This is the casing round the strain wave gear of a robot's waist joint; 200 are needed a year. Heights count from the face that supports the output bearing's outer ring, positive toward the output. That bearing is 90 mm outside and 13 wide, and its inner ring starts at 75 mm diameter. A cap closes the joint at +12. A flange 85 mm across turns from −2 downward. The gear's fixed brim, 104 mm outside, 88 inside and 3.3 thick, has its upper face at −38.7. Under it lie a 2 mm plate, 103.9 mm outside and centred by a pilot in the motor housing, and, from −44, that housing's 104 mm rim, all to be held in line. Twelve M4 screws on a 96 mm circle run from cap to motor. The joint sits in a 110 mm bore, holds grease, warms by up to 40 K, and takes 150 N m of tilting and 150 N m of peak torque.

Everything here is round about one axis, so I turn it from 6061-T6, drill it and anodise it. Stress is no issue: at the 88/108 mm section, 150 N m gives about 2 MPa. Fits decide the part.

Aluminium grows more than the bearing's steel, by 11 × 10⁻⁶ × 90 × 40 = 0.04 mm over the warm-up. The seat is therefore bored 89.96 mm, and the ring stays tight until then. It is 12 mm deep, so the ring stands 1 mm proud for the cap to clamp. A lip 1.5 mm thick supports the ring. Its 77 mm bore clears the inner ring, and the flange turns 0.5 mm below it.

The gear room is 88 mm, so its end face presses on the brim's whole width. Below that, a 104.04 mm skirt reaches 1.5 mm over the motor housing and centres it and the brim; the plate has 0.14 mm of play in the skirt, and is held in line by the motor housing's pilot. At 108 mm outside, the skirt keeps 2 mm of wall. The weakest spot is the web of about 0.9 mm between screw holes and bearing seat.

The model, in CadQuery:

```python
"""Waist gear housing. Z points toward the output; its zero lies 21 mm above the face that supports the bearing's outer ring."""

import cadquery as cq

CLEAR = {2: 2.2, 2.5: 2.7, 3: 3.2, 4: 4.3, 5: 5.3, 6: 6.4, 8: 8.4}  # ISO 273, fine
SLIP = 0.04
LEAD = 0.4  # lead-in chamfer
SPIGOT = 1.5

outer = 108
mount = (96, 4, 8, 80, 70)  # circle, thread, count, length of the mounting screws, length of the closing screws
roller = (60, 90, 13)  # cross-roller bearing: bore, outside, width
spline = (85, 75, 4, 10, 16, 16, 67)  # circular spline: outside, circle, thread, width, screw length, holes, pilot
hat = (62.5, 34, 104, 88, 3.3, 96, 12, 4.5)  # flexspline: barrel, length, and of its brim the outside, inside, thickness, circle, holes and their size
plates = (3.5, 6, 2, 11)  # thickness of the cap, the flange's rim, the brake housing's flange and the motor flange

head_z = -0.5 - mount[1]
roller_z = head_z - plates[0]
roller_end = roller_z - roller[2]
race = (roller[0] + roller[1]) / 2
rim_z = roller_end - 2
spline_z = rim_z - plates[1]
gear_room = max(spline[0] + 0.8, hat[3])
brim = hat[2]
hat_end = spline_z - hat[1]
brim_z = hat_end + hat[4]
motor_z = hat_end - plates[2]
skirt_end = motor_z - SPIGOT


def turned(*corners):
    """Revolves an outline of corners (diameter, z) or (diameter, z, chamfer) about Z."""
    plain, points = [cq.Vector(c[0] / 2, c[1]) for c in corners], []
    for k, (c, p) in enumerate(zip(corners, plain)):
        sides = (plain[k - 1], plain[(k + 1) % len(plain)])
        points += [p + (q - p).normalized() * c[2] for q in sides] if len(c) > 2 else [p]
    return cq.Workplane("XZ").polyline([(p.x, p.y) for p in points]).close().revolve(360, (0, 0), (0, 1))


def through_bolts(top, depth):
    return (
        cq.Workplane("XY", origin=(0, 0, top))
        .polarArray(mount[0] / 2, 0, 360, hat[6])
        .circle(CLEAR[mount[1]] / 2)
        .extrude(-depth)
    )


top, lip, seat_d, skirt = roller_z - 1, roller_end - 1.5, roller[1] - round(roller[1] / 2100, 2), brim + SLIP
housing = turned(
    (seat_d, top, LEAD), (outer, top, 0.3), (outer, skirt_end), (skirt, skirt_end, 0.3), (skirt, brim_z), (gear_room, brim_z, 0.2), (gear_room, lip),
    (race + 2, lip), (race + 2, roller_end), (seat_d, roller_end),
)

result = housing.cut(through_bolts(top, top - brim_z))
```
